- The ring by which a domed lid closes a small lander's pressure vessel.
- Datum: joint plane, z = 0, lid side upward.
- Below: a flange 292 mm across with a spigot 261.4 mm across that stands up 6 mm. It has 72 M3 threads, 6 mm deep, on a 280 mm circle.
- Seal: a metal C-ring of 3.2 mm section and 266 mm mean diameter, to be squeezed to 2.5 mm.
- Above: the lid's dome, 266 mm outside and 254 mm inside, joined gas-tight for good.
- Screws: M3 × 16 cap screws, heads 5.5 mm across.
- Load: 92 bar outside at 460 °C. Before that, in space, about 1 bar inside.
- Three a year.

Outside pressure presses the joint shut, so the face matters more than the screws. The ring touches the lower flange from radius 135 to 146 mm, about 9,060 mm² after the holes. It carries π × 146² × 9.2 = 616 kN there, or 68 MPa. Titanium grade 2 yields at about 90 MPa at 460 °C, so in that the face would hold only if the load were spread evenly.

The seam with the dome wouldn't hold in grade 2 at all. There π × 133² × 9.2 = 511 kN stands on a wall of 4,900 mm², which makes 104 MPa. So the ring is of Ti-6Al-4V, which bears about 450 MPa at that heat. The same alloy is asked of the designers of the dome and of the vessel below with its flange, whose wall carries the same load. Both must be settled in it before the ring is made, for in grade 2 their walls would yield. The dome must keep its full 6 mm at the seam, welded right through.

The middle of that wall also lies 5 mm inside the face's inner edge, which bends the ring and throws the load onto that edge. At 450 MPa a strip 1.6 mm wide there bears all 616 kN. The dome's 626 N per mm of seam then has an arm of 5.8 mm, which makes 3.6 N·m per mm. Ring and wall share it:

- Ring: cut through a screw hole, it has a plastic section modulus of 930 mm³. The pressure round it already takes 106 MPa, which leaves 450 × 930 × 0.94 / 130 = 3.0 N·m per mm.
- Wall: 450 × 6² / 4 = 4.05 N·m per mm, or 3.8 beside its 104 MPa.

Together they bear 6.8 N·m per mm before they yield right through, nearly twice the need. The wall is the stiffer, though, and at first takes some two thirds of the 3.6, or 2.4. Its surface yields at (450 − 104) × 6² / 6 = 2.1 N·m per mm, so a little before the full load, and the ring then takes up more. The wall need lend only 0.6, and keeps the rest for the dome's own bending.

In space the gas pulls on the screws with about 5.7 kN, only 80 N each. Squeezing the C-ring takes far more: at some 100 N per mm of its length it is 84 kN, or 1.2 kN a screw. Together that is about 250 MPa in an M3, which a stainless screw of class 70 bears; the seal maker's figure sets the tightening. They stand 12.2 mm apart to press the seal evenly.

The C-ring lies in a rebate 4 mm wide and 2.5 mm deep, so the faces meet at the right squeeze. Behind it a 262 mm bore fits over the spigot with 0.3 mm all round. Above that the bore narrows to 254 mm and meets the dome's wall.

The ring is 18 mm thick: the heads sink into 6 mm counterbores and 12 mm stays under them. It is turned from a forged ring, and the seal faces are ground after welding and stress relief.

The model, in CadQuery:

```python
"""Vessel lid flange, of Ti-6Al-4V: grade 2 would yield at the seam with the dome."""

import cadquery as cq

SPIGOT_H = 6
SPIGOT_W = 4
SEAL_W, SEAL_H = 4, 2.5  # a rebate that squeezes a plated metal C-ring of 3.2 by 22%
VESSEL_HEAD = (133, 92, 15, 65)
VESSEL_FLANGE_R = 146
VESSEL_FLANGE_T = 18
VESSEL_BOLT_R = 140
VESSEL_BOLTS = 72
VESSEL_T = 6
VESSEL_HEAD_ROOM = 6
METRIC = {3: (0.5, 3.4, 5.5, 2.5, 6), 4: (0.7, 4.5, 7, 3, 7.5), 5: (0.8, 5.5, 8.5, 4, 9.5), 6: (1, 6.6, 10, 5, 11), 8: (1.25, 9, 13, 6, 14)}

bore, rim = VESSEL_HEAD[0] - VESSEL_T + SPIGOT_W, VESSEL_FLANGE_R

# Half section of a turned piece, as (r, z).
half = [(bore + SEAL_W, 0), (rim, 0), (rim, VESSEL_FLANGE_T), (bore - SPIGOT_W, VESSEL_FLANGE_T), (bore - SPIGOT_W, SPIGOT_H + 1),
        (bore, SPIGOT_H + 1), (bore, SEAL_H), (bore + SEAL_W, SEAL_H)]

flange = (
    cq.Workplane("XZ")
    .polyline(half)
    .close()
    .revolve(360, (0, 0, 0), (0, 1, 0))
    .faces(">Z")
    .workplane(origin=(0, 0, VESSEL_FLANGE_T))
    .polarArray(VESSEL_BOLT_R, 180 / VESSEL_BOLTS, 360, VESSEL_BOLTS)
    .cboreHole(METRIC[3][1], METRIC[3][4], VESSEL_HEAD_ROOM)
)

result = flange
```
